The servo's base closes the motor and board compartment and takes the heads of the case screws. Measure from the middle of its underside, x toward the motor, z up.

Above it is the middle case, meeting it at z 5.6 on an outline of 24 × 11.7 mm. That part has a step 0.5 mm in from its outside and 0.6 high. Four screws of 1.2 mm stand at (±10.5, ±4.3), with heads 2.4 across and 0.95 high that may not project below the base.

The motor stands at x 4.7 with its rear face at z 2.1, a 4 mm boss down to z 1.4 and two tags down to z 1.2, at x 1.2 and 8.2. The board's underside is at z 6.15, 9.3 mm wide, from x −10.25 to −0.45. A soft lead sleeve, 4.6 × 2.3 mm, leaves the −x wall at z 5.6 and must be squeezed.

Expect dust and knocks. 300,000 a year.

A shallow ABS tray, moulded with its parting line at the seam and 1° of draft on the walls, 0.6° on the ribs. Floor and walls are 1.05 mm.

Each screw head sits in a corner notch 1 mm deep, so it stays 0.05 mm inside the base. Solid corner bosses carry the clamping force straight up to the seam, and the floor steps up over the notches so that it isn't cut thin there.

A lip 0.5 mm high enters the middle case's step with 0.05 mm of play and locates the cover. It breaks off at the screw bosses and the lead end.

A ring with a 4.1 mm bore surrounds the motor's rear boss and ends 0.2 mm below its rear face, so it backs the motor without clamping it. Four wall ribs stop 0.15 mm under the board for the same reason. The lead's opening is half of a notch 2.05 mm high, which squeezes the sleeve by 0.25 mm. The gate's mark is sunk in a 0.3 mm well.

The part in CadQuery (millimetres):

```python
"""Bottom cover."""

import cadquery as cq

LENGTH, WIDTH, CORNER = 24, 11.7, 0.9
WALL = 1.05  # thick enough for ABS to fill
DRAFT, BOTTOM_DRAFT = 0.6, 1
LOWER_SEAM = 5.6
EDGE, INSIDE_R = 0.3, 0.25
NOTCH, NOTCH_DEEP = 2.8, 1
LIP = 0.5
LIP_HIGH = 0.5
LIP_PLAY = 0.05
RIB = 1
GATE_WELL_X = -4
GATE_WELL_D = 2
GATE_WELL_DEEP = 0.3
GEAR_DECK_UNDER = 14.1
SCREW_X = 10.5
SCREW_Y = 4.3
SCREW_HEAD_D = 2.4
SCREW_CLEAR = 1.3
BOSS_R = 1.65
SCREW_SPOTS = [(i * SCREW_X, j * SCREW_Y) for i in (-1, 1) for j in (-1, 1)]
STAGE_1 = (0.2, 8, 45, 0.6, -0.6, 20, 1.5, 0.25)
CENTRES = 5.7  # from the output shaft to the gear pin, along x
OUTPUT_X = -6.3
PIN_X = OUTPUT_X + CENTRES
MOTOR_X = PIN_X + STAGE_1[0] * (STAGE_1[1] + STAGE_1[2]) / 2
PLAY = 0.1
GAP = 0.2
MOTOR_LONG = 12
MOTOR_BOSS_D = 4
BACKING_R = 2.75
MOTOR_REAR = GEAR_DECK_UNDER - MOTOR_LONG
POT_D = 8
WIRE_D = 1.1
BOARD_Z = LOWER_SEAM + WIRE_D / 2
LEDGE_XS, BOARD_PLAY = (-8.4, -3.6), 0.15
RELIEF_NECK_WIDE, RELIEF_NECK_HIGH, RELIEF_NECK_CORNER, RELIEF_SQUEEZE = 4.6, 2.3, 0.6, 0.25
LOW = (True, True, False)


def level(z):
    return cq.Workplane("XY", origin=(0, 0, z))


def case_plan():
    """The case's outline at the seam."""
    return cq.Sketch().rect(LENGTH, WIDTH).vertices().fillet(CORNER).reset()


def room_plan(boss_r):
    """The room inside the walls at the seam, less the four screw bosses."""
    return (
        cq.Sketch()
        .rect(LENGTH - 2 * WALL, WIDTH - 2 * WALL)
        .push([(x * (1 + 1 / SCREW_X), y * (1 + 1 / SCREW_Y)) for x, y in SCREW_SPOTS])
        .rect(2 * boss_r + 2, 2 * boss_r + 2, mode="s")
        .reset()
        .vertices(cq.selectors.BoxSelector((-SCREW_X, -SCREW_Y, -1), (SCREW_X, SCREW_Y, 1)))
        .fillet(boss_r)
        .reset()
    )


def relief_notch():
    """The opening in the end wall, half in each case part. It squeezes the strain relief's neck onto the lead."""
    return (
        cq.Workplane("XY", origin=(-LENGTH / 2 - 1, 0, LOWER_SEAM))
        .box(1 + WALL + PLAY, RELIEF_NECK_WIDE, RELIEF_NECK_HIGH - RELIEF_SQUEEZE, centered=(False, True, True))
        .edges("|X")
        .fillet(RELIEF_NECK_CORNER)
    )


def lip(seam, play):
    """The stepped dust lip of a seam. It stops short of the screw bosses and of the lead end."""
    step = LIP + play
    end = level(seam).box(
        LENGTH / 2 - step, 2 * (SCREW_Y - BOSS_R - play), LIP_HIGH, centered=(False, True, False)
    )
    return level(seam).box(2 * (SCREW_X - BOSS_R - play), WIDTH - 2 * step, LIP_HIGH, centered=LOW).union(end)


def side_ribs(xs, across, z, high, thick=RIB):
    """Pairs of ribs on the long walls from height z, with a gap of across between them."""
    deep = (WIDTH - 2 * (LIP + LIP_PLAY) - 0.1 - across) / 2
    y = (across + deep) / 2
    return (
        level(z)
        .pushPoints([(x, j * y) for x in xs for j in (-1, 1)])
        .rect(thick, deep)
        .extrude(high, taper=DRAFT)
    )


def corner_blocks(size, corner, z, high):
    """Four rounded blocks centred on the corners of the case."""
    return (
        level(z)
        .rarray(LENGTH, WIDTH, 2, 2)
        .box(2 * size, 2 * size, high, centered=LOW)
        .edges("|Z")
        .fillet(corner)
    )


cover = (
    level(LOWER_SEAM)
    .placeSketch(case_plan())
    .extrude(-LOWER_SEAM, taper=BOTTOM_DRAFT)
    .faces("<Z")
    .edges()
    .fillet(EDGE)
)
room = (
    level(LOWER_SEAM)
    .placeSketch(room_plan(BOSS_R))
    .extrude(WALL - LOWER_SEAM, taper=BOTTOM_DRAFT)
    .faces("<Z")
    .edges()
    .fillet(INSIDE_R)
)
cover = (
    cover.union(lip(LOWER_SEAM, LIP_PLAY))
    .cut(level(LOWER_SEAM).placeSketch(room_plan(BOSS_R)).extrude(LIP_HIGH))
    .cut(room)
)

# The floor steps up over the screw notches
steps = corner_blocks(NOTCH + WALL, SCREW_HEAD_D / 2 + WALL, WALL, MOTOR_REAR - GAP - WALL).intersect(
    cq.Workplane("XY").box(LENGTH - WALL, WIDTH - WALL, LOWER_SEAM, centered=LOW)
)
cover = cover.union(steps).cut(corner_blocks(NOTCH, SCREW_HEAD_D / 2, 0, NOTCH_DEEP))

# Well for the gate's mark
gate = cq.Workplane("XY", origin=(GATE_WELL_X, 0, 0))
cover = cover.union(gate.circle(GATE_WELL_D / 2 + WALL / 2).extrude(WALL + GATE_WELL_DEEP)).cut(
    gate.circle(GATE_WELL_D / 2).extrude(GATE_WELL_DEEP)
)

# Ring that takes the motor's rear boss and backs its brush cap, and ribs that back the board
ring = (
    cq.Workplane("XZ", origin=(MOTOR_X, 0, 0))
    .polyline(
        [
            ((MOTOR_BOSS_D + PLAY) / 2, WALL),
            (BACKING_R, WALL),
            (BACKING_R, MOTOR_REAR - GAP),
            (MOTOR_BOSS_D / 2 + GAP, MOTOR_REAR - GAP),
            ((MOTOR_BOSS_D + PLAY) / 2, MOTOR_REAR - 2 * GAP),
        ]
    )
    .close()
    .revolve(360, (0, 0, 0), (0, 1, 0))
)
cover = cover.union(ring).union(side_ribs(LEDGE_XS, POT_D, WALL, BOARD_Z - BOARD_PLAY - WALL))
cover = cover.cut(relief_notch())

screw_holes = (
    level(NOTCH_DEEP)
    .pushPoints(SCREW_SPOTS)
    .circle(SCREW_CLEAR / 2)
    .extrude(LOWER_SEAM - NOTCH_DEEP, taper=-BOTTOM_DRAFT)
)
result = cover.cut(screw_holes)
```
